The thumb pushes this piece down 4 mm to throw a pipette's tip off. The datum is the upper end of a 2.4 mm push rod; heights are on its axis.
- Thumb: up to 45 N, 9.4 mm ahead of the rod.
- Fixed block below: 10.7 to 10.9 mm wide, front 12.15 mm ahead, back 2.5 mm ahead. Its top plane slopes 18°, rising backwards, and passes the axis at -1.65. The piece lands on it.
- Fixed collar round the rod: top at -8.7.
- Round button, 12.8 mm across, its axis 6.9 mm behind. Pressed, its rim (same slope) comes down to 1.25. Neither may move the other.
- Fixed ring behind: flat face 3.4 mm behind the rod, 15.2 mm wide.
- Outline within 0.3 mm of the housing below, which is 13.5 mm wide with its front 13.4 mm ahead. The housing's top has the block's slope and passes the axis at -9.95; the piece stays clear of it.
- Wiped with isopropanol. Yearly need: 4,000.

I make it a cap that slides over the fixed block, so the block guides it and stops it too. PEI takes the wiping and moulds the hollow in one go.

The roof is parallel to the block's top and lies 4 mm above it, so the thumb's force ends on a broad face. The roof is 1.3 mm thick, measured upright. Front and side walls are a little over 1 mm, and the hollow runs 0.2 to 0.4 mm clear of the block.

The rod is bonded into a boss, in a 2.48 mm hole 4.5 mm deep, and bears on its floor. After 4 mm the boss ends at -8.5, just 0.2 mm above the collar, so it cannot be longer. Above the rod it has 1.1 mm of material, which leaves 0.15 mm under the pressed button. The back is cut out round the button to a 6.8 mm radius, so the two pass without touching.

The model, in CadQuery:

```python
"""Eject head. Z points up and Y backwards; the push rod's upper end, the datum, lies at (0, -5.3, 80.3)."""

from math import atan2, cos, hypot, radians, sin, tan
import cadquery as cq

DRAFT = 0.6
LEAN = tan(radians(DRAFT))
ROD_D = 2.4
ROD_Y = -5.3
ROD_BOSS = 75.8
ROD_SEAT = 4.5
ROD_BOSS_R = 2.3
SLOPE = 18
FRONT = -18.7
SEAM_Y = -9.4
TOP_Y = 1.6
CLIP_W = 13.5
HEAD_BOTTOM = 72.8
HEAD_TOP = 79.6
CROWN = 90
RING_BORE = 6.9
NECK_FLAT = -1.9
HEAD_BACK, HEAD_W = NECK_FLAT - 0.15, 15.2  # the head parts from the fixed ring here, so that it can slide
BLOCK_W = 10.7
BLOCK_FRONT = -17.45
HEAD_WALL = 1.3
NECK_TOP = 77.2


def slope(height):
    """The sloping plane that has this height at the front."""
    return cq.Plane(origin=(0, FRONT, height), xDir=(1, 0, 0), normal=(0, -sin(radians(SLOPE)), cos(radians(SLOPE))))


def beyond(height, depth=40):
    """A slab on the sloping plane: above it, or below it if the depth is negative."""
    return cq.Workplane(slope(height)).rect(80, 80).extrude(depth)


def cone(y, z, radius, height, lean=LEAN):
    """An upright cone that grows by the lean."""
    return cq.Workplane(obj=cq.Solid.makeCone(radius, radius + height * lean, height, cq.Vector(0, y, z)))


def head_room():
    """The hollow of the head, which takes the block"""
    front, start = BLOCK_FRONT - 0.3, HEAD_BOTTOM - 1
    width, depth = BLOCK_W + 0.8, -4 - front
    shrink = (CROWN - start) * LEAN
    lower = cq.Sketch().rect(width, depth).vertices().fillet(0.4).reset()
    upper = cq.Sketch().rect(width - 2 * shrink, depth - 2 * shrink).vertices().fillet(0.4 - shrink).reset()
    return (
        cq.Workplane("XY", origin=(0, (front - 4) / 2, start))
        .placeSketch(lower, upper.moved(cq.Location(cq.Vector(0, 0, CROWN - start))))
        .loft(ruled=True)
        .cut(beyond(HEAD_TOP - HEAD_WALL))
        .cut(cone(TOP_Y, start, RING_BORE + 1.1, 18))
        .cut(cone(ROD_Y, ROD_BOSS, ROD_BOSS_R - 0.05, 12))
    )


half = CLIP_W / 2 + 0.15
front = FRONT - 0.1
corner = 0.8

# middle of the curved flank, which leaves the straight side at a tangent
flare, run = HEAD_W / 2 - half, HEAD_BACK - SEAM_Y
chord, bend = hypot(flare, run), atan2(flare, run)
flank_x = half + chord / 2 * tan(bend / 2)
flank_y = SEAM_Y + chord / 2

head = (
    cq.Workplane("XY", origin=(0, 0, HEAD_BOTTOM))
    .moveTo(-half + corner, front)
    .lineTo(half - corner, front)
    .tangentArcPoint((half, front + corner), relative=False)
    .lineTo(half, SEAM_Y)
    .threePointArc((flank_x, flank_y), (HEAD_W / 2, HEAD_BACK))
    .lineTo(-HEAD_W / 2, HEAD_BACK)
    .threePointArc((-flank_x, flank_y), (-half, SEAM_Y))
    .lineTo(-half, front + corner)
    .tangentArcPoint((-half + corner, front), relative=False)
    .close()
    .extrude(14, taper=DRAFT)
    .cut(beyond(HEAD_TOP))
)
head = head.faces(">Z").edges("not >Y").fillet(0.5)
head = head.cut(beyond(HEAD_BOTTOM, -40))
head = head.cut(cone(TOP_Y, ROD_BOSS, RING_BORE - 0.1, 16))

# boss for the rod
boss = cone(ROD_Y, ROD_BOSS, ROD_BOSS_R - 0.02, 8, -LEAN).cut(beyond(NECK_TOP - 0.15))
rod_seat = cq.Workplane("XY", origin=(0, ROD_Y, ROD_BOSS)).circle(ROD_D / 2 + 0.04).extrude(ROD_SEAT)

result = head.union(boss).cut(head_room()).cut(rod_seat)
```
